A robot's deck needs a support at the rear on each side, standing on the flat inner face of a plastic gear motor. Two M3 screws come through that face, one 17.5 mm above the other; the deck's underside lies 11.75 mm above the upper one, and the deck's own M3 screw is 8 mm inboard of the face, straight above the pair. Yearly need is 4,000, for dry indoor use, and each support must take the full payload of 5 N without turning on its screws.

Held by one screw, the support could swivel, so its leg runs down over both. It is a strip 9 mm wide with two 3.4 mm holes 17.5 mm apart, bent over at the top into a 13 mm flange for the deck.

One laser-cut blank and one bend make it, in stainless 304 of 0.91 mm, which needs no coating indoors.

The 5 N acts 8 mm from the motor's face and bends the leg with 5 x (8 - 0.46) = 38 N mm. At the upper hole only 5.6 mm of width is left, and the stress there is 38 / (5.6 x 0.91² / 6) = 49 MPa. Stainless 304 yields at about 210 MPa.

The deck's hole is round, 3.4 mm, as nothing moves here. The inside bend radius is 1 mm and the leg's lower end is round.

The model, in OpenSCAD:

```openscad
// Rear bracket. Both motor screws hold it, so it can't swivel, and they take its load.

$fn = 96;
eps = 0.01;

SPROCKET_Z = 28.5;
DECK_Z = 49;  // the deck's underside, up from the floor; SPROCKET_Z, from the floor too, lies midway between the motor screws
BRACKET_T = 0.91;
BRACKET_R = 1;
FLANGE_L = 13;
FLANGE_R = 3;
DECK_HOLE_Y = 8;
REAR_BRACKET_W = 9;
BRACKET_M3 = 3.4;
MOUNT_SPAN = 17.5;
MOUNTS = [for (way = [1, -1]) SPROCKET_Z + way * MOUNT_SPAN / 2];


// A rectangle along +x and -y, with its corner at the origin rounded.
module rounded_corner(length, height, r) {
    hull() {
        translate([r, -r]) circle(r);
        polygon([[0, -height], [length, -height], [length, 0]]);
    }
}


// The corner's outside is the x axis; the flange runs along +y, and the leg hangs along -z, with a hole at each height and a round end.
module bent_angle(width, hole, heights) {
    drops = [for (z = heights) DECK_Z - z];
    leg = max(drops) + width / 2;
    difference() {
        rotate([90, 0, 90])
            linear_extrude(width, center = true)
                difference() {
                    rounded_corner(FLANGE_L, leg, BRACKET_R + BRACKET_T);
                    translate([BRACKET_T, -BRACKET_T])
                        rounded_corner(FLANGE_L, leg, BRACKET_R);
                }

        // flange's corners
        for (side = [0, 1])
            mirror([side, 0, 0])
                translate([width / 2 - FLANGE_R, FLANGE_L - FLANGE_R, -BRACKET_T - eps])
                    linear_extrude(BRACKET_T + 2 * eps)
                        difference() {
                            square(FLANGE_R + eps);
                            circle(FLANGE_R);
                        }

        rotate([90, 0, 0])
            linear_extrude(2 * (BRACKET_T + eps), center = true) {
                translate([0, -max(drops)])
                    difference() {
                        translate([-width, -width]) square([2 * width, width]);
                        circle(width / 2);  // round end
                    }
                for (drop = drops)
                    translate([0, -drop]) circle(hole / 2);
            }
    }
}


difference() {
    bent_angle(REAR_BRACKET_W, BRACKET_M3, MOUNTS);
    translate([0, DECK_HOLE_Y, -BRACKET_T - eps])
        cylinder(h = BRACKET_T + 2 * eps, r = BRACKET_M3 / 2);
}
```
